- Bearing for one end of a worm shaft in a plastic toy gearbox; two per gearbox, 60,000 a year.
- Shaft: steel, 2.0 mm, up to 1,540 rpm, either way round. Greased, run for minutes at a time.
- Datum: the ABS face round the seat. The seat goes 3.0 mm deep. At one end of the shaft it is 2.84 mm across, with a mouth countersunk to 3.4 mm; at the other it is 2.8 mm, in two halves that close round the bearing.
- In front of that face a thrust ring turns with the shaft: 3.4 mm outside, up to 2.54 mm inside, its face 0.45 mm away at mid-float. The float is 0.15 mm each way.
- Thrust on this bearing: 35 N at the rated load, 53 N for moments when the output jams.
- Room round the ring: 6.5 mm across.

The shaft and its thrust would both wear into bare ABS, so a metal liner with a flange takes them. Brass is soft enough to head cold. Eyelet and shaft are both nickel-plated, so they must run greased. At 60,000 a year, a slug of wire flanged, extruded and pierced wastes less than turning.

The bore is 2.06 mm, which leaves 0.06 mm of play. The body is 2.8 mm across and 3.0 mm long. It slides into the one-piece seat, helped by a 0.15 mm chamfer, and fills the split one.

The flange is 0.3 mm thick, which leaves the ring its 0.15 mm of float. It is 4.2 mm across because the seat's mouth already takes 3.4 mm. The ring of plastic left under it is 4.8 mm², so a jam presses it with 53 / 4.8 = 11 MPa. On the running side 4.0 mm² carries 13 MPa, for moments only. The turning ring also keeps the eyelet from leaving its seat, so it needs no press fit.

The model, in CadQuery:

```python
"""Eyelet. The flange lies below z = 0 and takes the worm's thrust. The collar that it faces keeps it in its seat."""

import cadquery as cq

EYELET_D, EYELET_LENGTH, EYELET_CHAMFER, FLANGE_D, FLANGE = 2.8, 3.0, 0.15, 4.2, 0.3
EYELET_BORE = 2.06

result = (
    cq.Workplane("XY")
    .circle(EYELET_D / 2)
    .extrude(EYELET_LENGTH)
    .faces(">Z")
    .edges()
    .chamfer(EYELET_CHAMFER)
    .union(cq.Workplane("XY").circle(FLANGE_D / 2).extrude(-FLANGE))
    .faces(">Z")
    .workplane(origin=(0, 0, 0))
    .hole(EYELET_BORE)
)
```
